This is the floor of a welded steel bin for loose stampings, 100 a year. It lies on a frame of 45 mm square tube. From the bin's centre, the four edge tubes have their middles at ±585 mm, and two cross tubes run parallel at ±187.5 mm. All tops are level. At each corner a 45 mm square post stands up, its middle at ±585 mm both ways, and the floor has to fit round it. It is dropped in from above and joined to the tubes for good.

A full bin holds 650 kg, roughly evenly spread, and a magnet picks the last parts straight off the floor. Sheet walls close the sides later, on the outside of the frame. The bins are used indoors.

The cross tubes do most of the work here. They leave no clear span over 352.5 mm, so a thin plain plate is enough.

650 kg over 1.125 × 1.125 m is 0.005 N/mm². A strip across the widest gap, taken as simply supported, sees 0.005 × 352.5² / 8 = 78 N mm per mm of width. In 3 mm plate that gives 52 MPa, against the 235 MPa at which S235 yields. The reserve is for parts that are tipped in.

The plate is 1,185 mm square. It laps 30 mm onto each edge tube and leaves 15 mm of the tube's top free for the weld. At the corners a 36 mm square is cut out, which clears the posts by 6 mm. The laser cuts the whole outline in one pass. The floor stays flat, with no ribs in which small parts could catch. Steel also draws the magnet through a thin part, so picking the last layer is to be tested.

The part in build123d (millimetres):

```python
"""Bin floor."""

from build123d import *

BIN = 1219
BIN_TUBE = 45
BIN_SHEET = 2
BIN_FLOOR = 3
BIN_FRAME = BIN - 2 * BIN_SHEET


def corners(u, v):
    return [(a * u / 2, b * v / 2) for a in (-1, 1) for b in (-1, 1)]


BIN_CORNER = (BIN_FRAME - BIN_TUBE) / 2

with BuildPart() as floor:
    with BuildSketch():
        Rectangle(BIN_FRAME - 30, BIN_FRAME - 30)
        with Locations(*corners(2 * BIN_CORNER, 2 * BIN_CORNER)):
            Rectangle(BIN_TUBE + 12, BIN_TUBE + 12, mode=Mode.SUBTRACT)
    extrude(amount=BIN_FLOOR)

result = floor.part
```
